Two swing-out table legs pivot on this block, which is fixed to the outer face of a frame rail 125 mm deep. Datum: the block's middle, level with the middle of that rail.

The pivots are upright 7.94 mm pins at x = ±90, 21.5 mm out from the frame rail's face. Their heads are 12 mm across and 2.5 mm high, and must lie below the table top, which closes the block at z = 62.5.

Each arm is 38 mm thick and rounded to 19 mm radius about its pin. It has two fingers 29.3 mm high, centred at z = ±29.5, and swings 57° outward from lying along the frame rail. A kick on a leg puts 1.7 kN on each finger.

Four 4 × 45 mm screws come through the 27 mm frame rail at x = ±35, z = ±45. Daily use for 15 years; 240 a year.

Daily turning and kicks of 1.7 kN call for a hard, tough wood, so the block is ash with its grain along the fingers. It is 43 mm thick, which centres the pins at 21.5 mm, and 125 mm deep like the rail behind it.

Each end has three fingers, one 28.3 mm high in the middle and two of 17.65 mm outside. The sockets between them are 30.7 mm high and give the arm's fingers 0.7 mm of play at each face. Their flat floors lie 22.2 mm from the pin, 3.2 mm clear of the arm's rounded end. The fingers are rounded over the block's full thickness so that the arm can turn round them.

The pin holes are 8.1 mm for a slip fit, with seats 13 mm wide and 3 mm deep that sink the heads. Screw pilots are 2.8 mm and 23 mm deep. The block is sawn and drilled, and its fingers are shaped on edge.

The model, in CadQuery:

```python
"""Hinge rail."""

import cadquery as cq

HEAD = 70
APRON_DEPTH = 125
APRON_THICK = 27
PLAY = 0.7
PIVOT_X = 90
MIDDLE_FINGER, ARM_FINGER = 29, 30  # the rail's outer fingers take the rest of its depth
PIN_HOLE = 8.1
PIN_SEAT_D = 13
PIN_SEAT = 3
RAIL_SCREWS = [(x, z) for x in (-35, 35) for z in (-45, 45)]
RAIL_SCREW = (4, 45, 2.8)
PILOT_DEPTH = 23
KNUCKLE = HEAD - APRON_THICK  # a swing leg's 70 mm square head, less the notch that fits it round the frame rail
RAIL_SOCKETS = [(way * (MIDDLE_FINGER + ARM_FINGER) / 2, ARM_FINGER + PLAY) for way in (-1, 1)]  # level and height
SOCKET_FLOOR = KNUCKLE / 2 + PLAY  # from the pin
PIVOTS = [(-PIVOT_X, 0), (PIVOT_X, 0)]

# Full-thickness rail, rounded about the pins at both ends
rail = (
    cq.Workplane("XY")
    .slot2D(2 * PIVOT_X + KNUCKLE, KNUCKLE)
    .extrude(APRON_DEPTH / 2, both=True)
)

for level, height in RAIL_SOCKETS:
    sockets = (
        cq.Workplane("XY", origin=(0, 0, level))
        .pushPoints(PIVOTS)
        .box(2 * SOCKET_FLOOR, KNUCKLE, height)
    )
    rail = rail.cut(sockets)

# Pin holes, seated at the top
rail = (
    rail.faces(">Z")
    .workplane(origin=(0, 0, 0))
    .pushPoints(PIVOTS)
    .cboreHole(PIN_HOLE, PIN_SEAT_D, PIN_SEAT)
)

# Pilot holes for the rail screws
rail = (
    rail.faces(">Y")
    .workplane(origin=(0, 0, 0))
    .pushPoints(RAIL_SCREWS)
    .hole(RAIL_SCREW[2], PILOT_DEPTH)
)

result = rail
```
